When a screw compressor stops, a disc in its intake valve closes upward against a lid, and keeps air and oil from blowing back out of the intake filter. This part makes that joint tight.

- Disc: aluminium, Ø72, with a groove in its flat upper face; mean diameter 49 mm, 3 mm wide, 2 mm deep.
- Lid: flat aluminium face round a Ø44 mm throat. The metal faces of disc and lid meet when the valve is shut.
- Stroke: 14 mm. While the valve is open, about 1.1 m³/min of intake air rushes past the groove.
- Pressure from below after a stop: up to 16 bar, until the machine has vented.
- Oil mist, up to 95 °C.
- Only a light spring shuts the disc at first, so the seal must close with little force.
- 600 a year.

Hot mineral oil rules out many rubbers, so I choose FKM. It is moulded straight into the disc's groove and vulcanised to the floor and both walls. A loose ring could be pulled out by the air that rushes past.

The rubber fills the groove to 0.8 mm below the face. From there a narrow bead rises, 1.8 mm wide at its root and 0.6 mm at its crest, and stands 0.4 mm proud. The narrow crest needs little force to seal, which suits the light spring.

At 16 bar the disc is pressed up with 1.6 × π/4 × 49² = 3,000 N. The bead need not carry that: after 0.4 mm of squeeze the metal faces meet and take the load. The squeezed rubber needs somewhere to go. The part of the bead above the face has a section of 0.32 mm², and the free space beside it has 1.28 mm², so the rubber cannot hold the faces apart.

The part in FreeCAD (millimetres):

```python
"""Disc seal. It is bonded to the floor and both walls of its groove; the metal face at z = 0 limits the squeeze of the bead."""

import FreeCAD as App
import Part
from FreeCAD import Vector

Z = Vector(0, 0, 1)
ORIGIN = Vector(0, 0, 0)
DISC_SEAL = 49
SEAT_GROOVE, SEAT_SUNK, SEAT_BEAD = (3, 2), 0.8, (1.8, 0.6, 0.4)  # width and depth; room beside the bead; its root, crest and height over the face


def turned(points):
    """A profile of (radius, height) revolved about Z."""
    corners = [Vector(r, 0, z) for r, z in points]
    profile = Part.Face(Part.makePolygon(corners + corners[:1]))
    return profile.revolve(ORIGIN, Z, 360)


d = DISC_SEAL

(wide, deep), (root, crest, high) = SEAT_GROOVE, SEAT_BEAD
half = [(wide / 2, -deep), (wide / 2, -SEAT_SUNK), (root / 2, -SEAT_SUNK), (crest / 2, high)]

result = turned([(d / 2 + r, z) for r, z in half] + [(d / 2 - r, z) for r, z in half[::-1]])
Part.show(result)
```
